We need the foot of a floor-standing welding positioner, 150 a year. Measure from the machine's centre line, the front panel's face (y = 0) and the floor.

Two 10 mm steel side plates stand on it and stay fixed to it for good. Their outer faces are 185 mm either side of centre and they run from y = 0 to 396. They bring down about 380 kg in all. Four M10 floor anchors must be reachable from above with the panels on.

The head tilts about an axis at y = 193, 277 mm up. A motor 98 mm wide swings below it and reaches 268 mm from that axis; the 46 mm brake on its end reaches 273 mm. An 88.9 mm pipe on the centre line at y = 193 must be able to reach the floor. Expect spatter and grinding dust.

The brake passes only 4 mm above the floor, so no useful plate can lie beneath it. I cut a window of 140 × 270 mm, centred at y = 193. It clears the motor by 21 mm each side and lets the pipe down to the floor.

The rest is one flat piece of 5 mm S235, laser cut, which welds readily to the side plates. It is 370 mm wide, so its edges are flush with their outer faces, and 115 mm of plate remains on each side of the window.

The anchors need to lie outside the panels. Four tabs, 43 mm wide, therefore reach 30 mm beyond the front and rear edges. Each has a 12 mm hole, which gives an anchor pattern of 327 × 433 mm. The tabs have 10 mm radii, also in the inner corners, where a sharp notch would start a crack.

The model, in CadQuery:

```python
"""Base plate."""

import cadquery as cq

PIVOT_Y = 193
HALF_WIDTH = 185
BASE_T, BASE_FRONT, BASE_REAR = 5, -3, 396
TAB_W, TAB_L, TAB_R, ANCHOR_D, ANCHOR_IN = 43, 30, 10, 12, 13
BASE_WINDOW = (140, 270)


front = [(HALF_WIDTH - TAB_W, BASE_FRONT), (HALF_WIDTH - TAB_W, BASE_FRONT - TAB_L), (HALF_WIDTH, BASE_FRONT - TAB_L)]
right = front + [(x, BASE_FRONT + BASE_REAR - y) for x, y in front[::-1]]
plate = (
    cq.Workplane("XY")
    .polyline(right + [(-x, y) for x, y in right[::-1]])
    .close()
    .extrude(BASE_T)
    .edges("|Z")
    .fillet(TAB_R)
)

# the brake swings through here, and a pipe on the centre line passes down to the floor
window = (
    cq.Workplane("XY")
    .center(0, PIVOT_Y)
    .rect(*BASE_WINDOW)
    .extrude(BASE_T)
    .edges("|Z")
    .fillet(15)
)

anchors = (
    cq.Workplane("XY")
    .pushPoints([
        (x, y)
        for x in (-(HALF_WIDTH - TAB_W / 2), HALF_WIDTH - TAB_W / 2)
        for y in (BASE_FRONT - TAB_L + ANCHOR_IN, BASE_REAR + TAB_L - ANCHOR_IN)
    ])
    .circle(ANCHOR_D / 2)
    .extrude(BASE_T)
)

result = plate.cut(window).cut(anchors)
```
